Close a toy's battery box for good, so that nobody can get at the lithium cell. Heights count from the box's underside, lengths from its rounded rear tip. The ABS box is 21.5 mm wide and 39 mm long, with shoulders at 36.7 mm and a nose 13.8 mm wide; its rim lies at 11 mm and is 1 mm thick, or 1.2 mm at shoulders and nose. The nose wall has a slot, open to the rim and about 7 mm wide there, of which a plug needs only the part below 9.2 mm. The cell may swell up to 11 mm. The box slides nose first into a bay with its roof at 12.2 mm, and people may offer it slightly high. 200,000 boxes a year are closed on a hand line.

For a lasting joint without screws or glue, the lid is moulded in the same ABS as the box and welded by ultrasound. A ridge 0.5 mm wide, or 0.6 mm at shoulders and nose, and 0.3 mm high runs along the middle of the rim; it melts first and forms the weld.

The plate is 1 mm thick, which brings the box to 12 mm and leaves 0.2 mm under the bay's roof. Two lugs inside the shoulders and a tongue at the rear, all 0.9 mm deep, locate it before welding, so a worker can't lay it on askew. A tab reaches down to 9.2 mm and shuts the unused top of the plug's slot.

The front upper edge slopes at 30°, so that a box offered too high is guided under the roof. The underside is otherwise flat, to keep the cell's room free.

The part in FreeCAD (millimetres):

```python
"""Battery lid. A plate whose tongue and lugs locate it for ultrasonic welding"""

import math
import FreeCAD as App
import Part
from FreeCAD import Vector

SKIN = 1
DRAFT, SHUT_OFF = 1, 3  # degrees; the second where steel shuts on steel
PACK_W, PACK_H, PACK_L, PACK_WALL = 21.5, 12, 39, 1
PACK_RIM_Z = PACK_H - SKIN
CAP_R = 13.7
PACK_NOSE_W, PACK_NOSE_L = 13.8, 2.3
PACK_END_T = 1.2  # the walls of the nose and shoulders, which meet the bay's stops
LEAD_IN, NOSE_LEAD = 30, 0.6  # degrees of the ramps that guide the module in, and their height on its nose
DIRECTOR_W, DIRECTOR_H = 0.5, 0.3  # the ridge on the lid that starts the ultrasonic weld
CONTACT_Z = 7
SOCKET_W = 4.4
SOCKET_H = 2.4
SHROUD_T, SHROUD_PLAY, SHROUD_ROOM = 0.65, 0.05, 0.3  # its wall, its play on the socket, and the room round it in the module's nose
SHROUD_W, SHROUD_H = (size + 2 * (SHROUD_PLAY + SHROUD_T) for size in (SOCKET_W, SOCKET_H))


def lean(height, angle=DRAFT):
    """What a drafted wall gains over that height."""
    return height * math.tan(math.radians(angle))


def rib(x0, x1, y0, y1, top, depth, angle=DRAFT / 2):
    """A drafted block with that top face; a negative depth makes it hang from above."""
    grow = lean(abs(depth), angle)
    x0, x1 = sorted((x0, x1))
    y0, y1 = sorted((y0, y1))
    sections = []
    for z, more in ((top, 0), (top - depth, grow)):
        sections.append(Part.makePolygon([
            Vector(x0 - more, y0 - more, z),
            Vector(x1 + more, y0 - more, z),
            Vector(x1 + more, y1 + more, z),
            Vector(x0 - more, y1 + more, z),
            Vector(x0 - more, y0 - more, z),
        ]))
    return Part.makeLoft(sections, True, True)


def pack_outline(inset, z):
    """The battery module's plan at that height, that far inside its skin."""
    front = inset * PACK_END_T / PACK_WALL
    side, nose = PACK_W / 2 - inset, PACK_NOSE_W / 2 - front
    end = -PACK_L + front
    step = end + PACK_NOSE_L
    cap = -CAP_R + math.sqrt((CAP_R - inset) ** 2 - side ** 2)
    r = 1.5 - inset
    mid = r * (1 - math.sqrt(0.5))  # from a corner's sides to the middle of its rounding
    runs = [
        [(side, cap), (0, -inset), (-side, cap)],
        [(-side, cap), (-side, step + r)],
        [(-side, step + r), (-side + mid, step + mid), (-side + r, step)],
        [(-side + r, step), (-nose, step)],
        [(-nose, step), (-nose, end + r)],
        [(-nose, end + r), (-nose + mid, end + mid), (-nose + r, end)],
        [(-nose + r, end), (nose - r, end)],
        [(nose - r, end), (nose - mid, end + mid), (nose, end + r)],
        [(nose, end + r), (nose, step)],
        [(nose, step), (side - r, step)],
        [(side - r, step), (side - mid, step + mid), (side, step + r)],
        [(side, step + r), (side, cap)],
    ]
    edges = []
    for run in runs:
        points = [Vector(x, y, z) for x, y in run]
        curve = Part.Arc(*points) if len(points) == 3 else Part.LineSegment(*points)
        edges.append(curve.toShape())
    return Part.Wire(edges)


def socket_notch():
    """The opening in the nose, through which the plug's shroud reaches the socket."""
    half, sill = SHROUD_W / 2 + SHROUD_ROOM, CONTACT_Z - SHROUD_H / 2 - SHROUD_ROOM
    return rib(-half, half, -PACK_L - 1, -PACK_L + 2, sill, sill - PACK_H, SHUT_OFF)


def nose_ramp(y, z, way):
    """What a lead-in takes off a front edge at that place, below (-1) or above (1)."""
    run = NOSE_LEAD / lean(1, LEAD_IN)
    points = [
        Vector(-PACK_W, y - run, z - 2 * way * NOSE_LEAD),
        Vector(-PACK_W, y + 1.1 * run, z + 0.1 * way * NOSE_LEAD),
        Vector(-PACK_W, y - run, z + 0.1 * way * NOSE_LEAD),
    ]
    return Part.Face(Part.makePolygon(points + points[:1])).extrude(Vector(2 * PACK_W, 0, 0))


def energy_director():
    """A ridge under the lid, along the middle of the case's rim."""
    tip = 0.04
    outer, inner = (
        Part.makeLoft([pack_outline((PACK_WALL + way * width) / 2, z) for width, z in ((tip, PACK_RIM_Z - DIRECTOR_H), (DIRECTOR_W, PACK_RIM_Z))], True, True)
        for way in (-1, 1)
    )
    return outer.cut(inner).cut(socket_notch())


inside, shoulder, lug = PACK_W / 2 - PACK_WALL - 0.1, -PACK_L + PACK_NOSE_L + PACK_END_T + 0.1, 0.9
half, low = SHROUD_W / 2 + SHROUD_ROOM, CONTACT_Z + SHROUD_H / 2 + SHROUD_ROOM

lid = Part.Face(pack_outline(0, PACK_RIM_Z)).extrude(Vector(0, 0, SKIN))
lid = lid.makeChamfer(0.3, [e for e in lid.Edges if abs(e.CenterOfMass.z - PACK_H) < 1e-4])
lid = lid.cut(nose_ramp(-PACK_L, PACK_H, 1))

parts = [rib(-half - 0.1, half + 0.1, -PACK_L + 0.05, -PACK_L + PACK_END_T + 0.05, low, low - PACK_RIM_Z)]
for side in (-1, 1):
    parts.append(rib(side * (inside - 2.4), side * (inside - 0.2), shoulder, shoulder + lug, PACK_RIM_Z - lug, -lug))
parts.append(rib(-2, 2, -PACK_WALL - SKIN - 0.25, -PACK_WALL - 0.25, PACK_RIM_Z - lug, -lug))
parts.append(energy_director())

result = lid.multiFuse(parts).removeSplitter()
Part.show(result)
```
